We need the front cover for the upper body of a laboratory robot base; 100 a year. Heights are from the floor.

- Outline: an arc of 555 mm radius, its foremost point 535 mm ahead of the base's centre. At 268 mm either side of the centre line it runs into the base's corners, of 120 mm radius. The side covers begin 273.5 mm either side of the centre line.
- Top: the deck's surface is at 725. Its edge lies 27 mm inside the outline and carries a foam wedge 7 mm high, 2 mm thick at the top and 7.6 at the bottom, which the cover must squeeze.
- Bottom: laser scanners look out at 296; keep 20 mm above that free.
- An emergency stop for a 22 mm hole sits on the centre line at 638. Its head is 40 mm wide and rises 35 mm from its panel, but may stand out only 10 mm.
- Two lugs tapped M4, at 228 mm either side and 356 high, lock the cover.
- Flat ribs, supplied separately, are bonded inside.

It gets knocks and daily wiping.

At 100 a year a panel 544 mm wide and 403 high suits vacuum forming over one tool, so it is 3 mm ABS, trimmed afterwards. The bonded ribs give the stiffness that the sheet lacks.

The cover runs from 322 to 725 mm, which leaves 26 mm above the scanners' plane. Top and bottom edges lean inward and so release from the tool. The top leans in 22 mm over its last 39 mm, and that slope presses on the deck's foam wedge.

The stop button sits in a dimple 30 mm deep, so its head stands out 5 mm. The dimple narrows from a radius of 35 mm at the mouth to 24 at the floor. That taper lets the sheet draw and release, and leaves room for fingers round the head. The mouth is rounded by 7 mm.

The sheet is drawn 3 mm thick throughout, which it can't keep in the dimple. Wall and floor measure some 7700 mm² against 3850 at the mouth, so the sheet thins there to about 1.5 mm on average, and to less at the floor, which takes every blow on the button. So a disc of 3 mm ABS, 40 mm across, backs the floor, whose flat is 42 mm across. It is bonded on first, and the button's hole is drilled through both. The button's nut bears on the disc. Floor and disc together are at most 6 mm thick, which buttons for a 22 mm hole commonly clamp.

Holes are drilled in a jig after trimming: 22.3 mm for the button and two of 4.5 mm for the locking screws.

The part in CadQuery (millimetres):

```python
"""End cover."""

import math
import cadquery as cq

HALF_L, HALF_W = 535, 330
NOSE_R, CORNER_R = 555, 120
NOSE_Y = NOSE_R - HALF_L  # centre of the nose's arc
CORNER_X = HALF_W - CORNER_R
NOSE_ANGLE = math.degrees(math.asin(CORNER_X / (NOSE_R - CORNER_R)))
CORNER_Y = (NOSE_R - CORNER_R) * math.cos(math.radians(NOSE_ANGLE)) - NOSE_Y
SEAM_X = 272
COVER_WALL = 3
DECK_Z = 725
COVER_Z = (322, DECK_Z)
COVER_SECTION = [(-20, 310), (0, 340), (0, 686), (-29, 737)]  # out from the plan, height; trimmed to COVER_Z
SECTION_R = 20  # rounds the section's two outer corners
STOP_Z, DIMPLE_DEPTH, DIMPLE_FLOOR_R, DIMPLE_MOUTH_R, STOP_HOLE = 638, 30, 24, 35, 22.3
BACKING_R, BACKING_T = 20, 3  # a disc bonded behind the dimple's floor, where the formed sheet is thinner than drawn
LOCK_X = 228
LOCK_HOLE = 4.5  # clears M4
COVER_LUG = (20, 50, 10)
SHELF_Z = 347
SHELF_T = 4
SHELF_TOP = SHELF_Z + SHELF_T


def inside_of(section, wall):
    """A section's points moved in by a wall."""
    normals = [cq.Vector(a[1] - b[1], b[0] - a[0]).normalized() for a, b in zip(section, section[1:])]
    pairs = zip(section, [normals[0], *normals], [*normals, normals[-1]])
    return [(p[0] + (m + n).x * wall / (1 + m.dot(n)), p[1] + (m + n).y * wall / (1 + m.dot(n))) for p, m, n in pairs]


def bend(centre, radius, start, angle, wall):
    """The cover's section turned about a vertical axis, from a start angle in the plan."""
    points = inside_of(COVER_SECTION, wall)
    points = [(10 - CORNER_R, points[0][1]), *points, (10 - CORNER_R, points[-1][1])]
    points = [(radius + out, z) for out, z in points]
    section = cq.Sketch().polygon([*points, points[0]]).vertices(">X").fillet(SECTION_R - wall)
    c, s = math.cos(math.radians(start)), math.sin(math.radians(start))
    plane = cq.Plane(origin=(*centre, 0), xDir=(c, s, 0), normal=(s, -c, 0))
    return cq.Workplane(plane).placeSketch(section).revolve(angle, (0, 0), (0, 1))


def cover_body(wall=0):
    """The nose and its corners as one solid, with the dimple for a stop button."""
    nose = bend((0, NOSE_Y), NOSE_R, -90 - NOSE_ANGLE, 2 * NOSE_ANGLE, wall)
    corner = bend((CORNER_X, -CORNER_Y), CORNER_R, -90 + NOSE_ANGLE, 90 - NOSE_ANGLE, wall)
    floor = DIMPLE_DEPTH + wall
    points = [(0, -1), (DIMPLE_MOUTH_R + 1.1 * wall, -1), (DIMPLE_FLOOR_R + 0.7 * wall, floor), (0, floor)]
    profile = cq.Sketch().polygon([*points, points[0]]).vertices(">>X[1]").fillet(4 + wall)
    dimple = (
        cq.Workplane("XY", origin=(0, -HALF_L, STOP_Z))
        .placeSketch(profile)
        .revolve(360, (0, 0), (0, 1))
    )
    return (
        nose.union(corner)
        .union(corner.mirror("YZ"))
        .cut(dimple)
        .edges(cq.selectors.NearestToPointSelector((0, -HALF_L, STOP_Z)))
        .fillet(7 - wall)
    )


# What is left of the formed sheet after trimming
panel_box = cq.Workplane("XY", origin=(-SEAM_X, -HALF_L - 10, COVER_Z[0])).box(
    2 * SEAM_X, 150, COVER_Z[1] - COVER_Z[0], centered=False
)
panel = cover_body().intersect(panel_box).cut(cover_body(COVER_WALL))

# the backing disc
backing = (
    cq.Workplane("XZ", origin=(0, -HALF_L + DIMPLE_DEPTH + COVER_WALL, STOP_Z))
    .circle(BACKING_R)
    .extrude(-BACKING_T)
)
panel = panel.union(backing)

stop_hole = (
    cq.Workplane("XZ", origin=(0, -HALF_L, STOP_Z))
    .circle(STOP_HOLE / 2)
    .extrude(-(DIMPLE_DEPTH + COVER_WALL + BACKING_T + 1))
)
panel = panel.cut(stop_hole)

# Lock holes, square to the nose's arc
lock_hole = (
    cq.Workplane("XZ", origin=(0, -HALF_L - 0.5, SHELF_TOP + COVER_LUG[2] / 2))
    .circle(LOCK_HOLE / 2)
    .extrude(-(COVER_WALL + 1.5))
)
lock_angle = math.degrees(math.asin(LOCK_X / NOSE_R))
for angle in (lock_angle, -lock_angle):
    panel = panel.cut(lock_hole.rotate((0, NOSE_Y, 0), (0, NOSE_Y, 1), angle))

result = panel
```
